Three equal supports in a row carry a plastic syringe barrel, 17.5 mm across, that a child pushes and pulls along its axis on top of a toy truck. Each stands across the barrel in a 10.25 × 3.25 mm slot of a 3 mm base plate, with the barrel's axis 11.5 mm above that plate's top face; a 3 mm cover plate lies on the barrel and has, for each support, two slots 3.75 mm long and 3.25 mm wide centred 10.65 mm either side of the axis. The syringe's flange takes the thrust, but up to 8 N of it can reach the top of each support through the cover; assembly is by hand without glue, 1.3 mm wide rubber bands are available above the cover and below the base, and yearly demand is 6,000.

A U-shaped plate lets the barrel drop in from above, which suits a syringe that is already filled and connected. It is cut by laser from 3 mm MDF to suit the slots.

The U is 17.8 mm wide, leaving 0.15 mm each side of the barrel, and its floor lies 8.75 mm below the axis, so the barrel rests on it. The arms are 5.5 mm wide and end level with the barrel's top, where the cover bears on both at once.

A 10 mm hook goes down through the base. Two prongs of 3.5 mm go up through the cover, notched 1.2 mm deep on their outer edges only, where the band pulls; that leaves 2.3 mm of neck.

Thrust along the barrel bends the plate across its thin way. At the hook, 8 N acting 21.75 mm up gives 8 × 21.75 / (10 × 3²/6) = 12 MPa, about half the strength of thin MDF.

The model, in build123d:

```python
"""Control saddle."""

from build123d import *

SIDES = (-1, 1)
T = 3
TAB = 10
HOOK_OUT, HOOK_NOTCH, HOOK_R = 3, 2, 1
BAND_W = 1.3
BOX_TOP = 96
LID_TOP = BOX_TOP + T
CONTROL = dict(d=17.5, bore=15.9, length=71.5, ears=32, wide=21, rod=14, neck=10, disc=18, plunger=86, ticks=60, step=1)
CONTROL_Z = 110.5
SADDLE_PLAY = 0.3
SADDLE_ARM = 5.5
PRONG_W, PRONG_NOTCH = 3.5, 1.2


def outline(*corners):
    """A polygon of corners (u, v), or (u, v, radius) where they are rounded."""
    points = [c[:2] for c in corners]
    area = sum(a[0] * b[1] - a[1] * b[0] for a, b in zip(points, points[1:] + points[:1]))
    with BuildSketch(mode=Mode.PRIVATE) as shape:
        Polygon(*(points if area > 0 else points[::-1]), align=None)
        for u, v, radius in (c for c in corners if len(c) == 3 and c[2]):
            fillet(shape.vertices().sort_by_distance((u, v, 0))[0], radius)
    return shape.sketch


def add_hooks(roots, angle, length=TAB, notch=HOOK_NOTCH, notched=SIDES):
    """Tabs that pass through a panel and take a rubber band in notches behind their heads; angle 0 points to +v."""
    half = length / 2
    with BuildSketch(mode=Mode.PRIVATE) as hook:
        add(outline((-half, 0), (half, 0), (half, T + HOOK_OUT, HOOK_R), (-half, T + HOOK_OUT, HOOK_R)))
        with Locations(*[(side * half, T + BAND_W / 2) for side in notched]):
            Rectangle(2 * notch, BAND_W, mode=Mode.SUBTRACT)
    with Locations(*[Location(root, angle) for root in roots]):
        add(hook.sketch)


def prong_y(syringe):
    return (syringe["d"] + SADDLE_PLAY + PRONG_W) / 2


def saddle(syringe, height):
    """A U for a barrel whose axis lies at that height over the base plate; a hook below, two prongs for the cap above."""
    radius = (syringe["d"] + SADDLE_PLAY) / 2
    half, top = radius + SADDLE_ARM, height + syringe["d"] / 2
    with BuildSketch(mode=Mode.PRIVATE) as shape:
        add(outline((-half, 0), (half, 0), (half, top, HOOK_R), (-half, top, HOOK_R)))
        with Locations((0, top + SADDLE_PLAY / 2)):
            SlotOverall(2 * (top - height + radius), 2 * radius, rotation=90, mode=Mode.SUBTRACT)
        add_hooks([(0, 0)], 180)
        for side in SIDES:
            add_hooks([(side * prong_y(syringe), top)], 0, PRONG_W, PRONG_NOTCH, [side])
    return shape.sketch


with BuildPart() as part:
    extrude(saddle(CONTROL, CONTROL_Z - LID_TOP), amount=T)

result = part.part
```
